The fixed handle of a pipe cutter needs a soft, non-slip surface for the palm, on a seat 20 mm wide that follows a hollow curve of 200 mm radius for about 108 mm. The handle is made in two halves that close on the middle plane; along that plane they form a T-shaped groove, 3.2 mm wide at the neck and 6.8 mm wide below, 3.4 mm deep in all, which stops short of both ends of the seat. The palm presses with up to 300 N and drags along the handle, with wet or dusty hands. Every millimetre of height widens the hand's reach, which is meant to stay near 100 mm. 60,000 a year.

The groove closes round whatever lies in it, so the pad can be held without glue: a T-rib under it, 3 mm wide at the neck and 6.4 mm at the head, is trapped when the halves meet. The clearance of 0.1 to 0.2 mm a side lets it drop in by hand.

It is injection moulded in TPE, which grips a wet palm. The crown stands 6.3 mm above the seat and falls away to the sides with a large rounding, to fill the hand without adding more to its reach. Seventeen cross grooves on each side of the crown, about 5.7 mm apart, stop the palm from sliding along the handle, and they deepen towards the sides, where they also give dust a way out. Treads and rib are open along the mould's pull, which parts along the crown.

CAD program (FreeCAD, mm):

```python
"""Grip pad. The origin is the cutter's blade pivot, on the middle plane: x to the handle's tail, y up, z across the handle. GRIP_AT is the centre of the seat's curve."""

import FreeCAD as App
import Part
from FreeCAD import Vector
from math import radians, sin, tan

HALF = 10
GRIP_AT, GRIP_R, GRIP_FROM, GRIP_TO = (62, 232.5), 200, -92.5, -61.5
PAD_H, NECK, RIB, RIB_TO, TREADS = 6.3, (1.5, 1.6), (3.2, 2.9), -65, 17  # T-rib (half width, depth)

ORIGIN, X_AXIS, Z_AXIS = Vector(0, 0, 0), Vector(1, 0, 0), Vector(0, 0, 1)


def turned(body, angle):
    """Turn a body about the grip axis."""
    return body.rotated(ORIGIN, Z_AXIS, angle)


def profile(corners, z=0, inset=0):
    """A closed wire through corners (x, y, fillet radius). An inset needs them counterclockwise."""
    points = [Vector(c[0], c[1], z) for c in corners]
    bends = []
    for i, corner in enumerate(corners):
        point = points[i]
        radius = corner[2] if len(corner) > 2 else 0
        before = (points[i - 1] - point).normalize()
        after = (points[(i + 1) % len(points)] - point).normalize()
        half = before.getAngle(after) / 2
        inward = (before + after).normalize()
        shift = inset if before.cross(after).z < 0 else -inset  # an inner corner moves the other way
        point = point + inward * (shift / sin(half))
        if radius:
            radius -= shift
        start = point + before * (radius / tan(half))
        middle = point + inward * (radius / sin(half) - radius)
        end = point + after * (radius / tan(half))
        bends.append((radius, start, middle, end))

    edges = []
    for i, (radius, start, middle, end) in enumerate(bends):
        edges.append(Part.LineSegment(bends[i - 1][3], start).toShape())
        if radius:
            edges.append(Part.Arc(start, middle, end).toShape())
    return Part.Wire(edges)


def drafted(corners, z0, z1, angle):
    """A prism that narrows from z0 to z1."""
    inset = abs(z1 - z0) * tan(radians(angle))
    return Part.makeLoft([profile(corners, z0), profile(corners, z1, inset)], True, True)


def swept(corners, start, arc):
    """A section (radius, z) swept about an axis along z."""
    section = Part.Face(profile(corners)).rotated(ORIGIN, X_AXIS, 90)
    return turned(section.revolve(ORIGIN, Z_AXIS, arc), start)


def rectangle(x0, x1, y0, y1, r):
    return [(x0, y0, r), (x1, y0, r), (x1, y1, r), (x0, y1, r)]


(neck, lip), (head, foot) = NECK, RIB
arc = GRIP_TO - GRIP_FROM
r = GRIP_R

pad = swept([(r, 0), (r - PAD_H, 0), (r - PAD_H + 0.3, HALF - 0.2, 5.2), (r - 0.1, HALF, 0.4)], GRIP_FROM, arc)
rib = [(r - 1, 0), (r + foot, 0), (r + foot - 0.1, head), (r + lip + 0.1, head), (r + lip, neck), (r - 1, neck)]
pad = pad.fuse(swept(rib, GRIP_FROM + 1, RIB_TO - GRIP_FROM - 1))

end = [
    (r, 1),
    (r, 3),
    (r - 8, 3),
    (r - 8, -12),
    (r - PAD_H - 0.2, -12),
    (r - PAD_H - 0.2, -2.5, 8),
]
pad = pad.cut(turned(drafted(end, HALF + 1, 0, 1), GRIP_TO))

for shift, height, z in ((0, 5.1, 4), (0.7, 3, 7.5)):
    tread = drafted(rectangle(r - 8, r - height, -1.7, 1.7, 0.8), HALF + 0.5, z, 3)
    for k in range(TREADS):
        pad = pad.cut(turned(tread, GRIP_FROM + 1.5 + shift + k * 1.68))

pad = pad.fuse(pad.mirror(ORIGIN, Z_AXIS)).removeSplitter()
result = pad.translated(Vector(*GRIP_AT, 0))
Part.show(result)
```
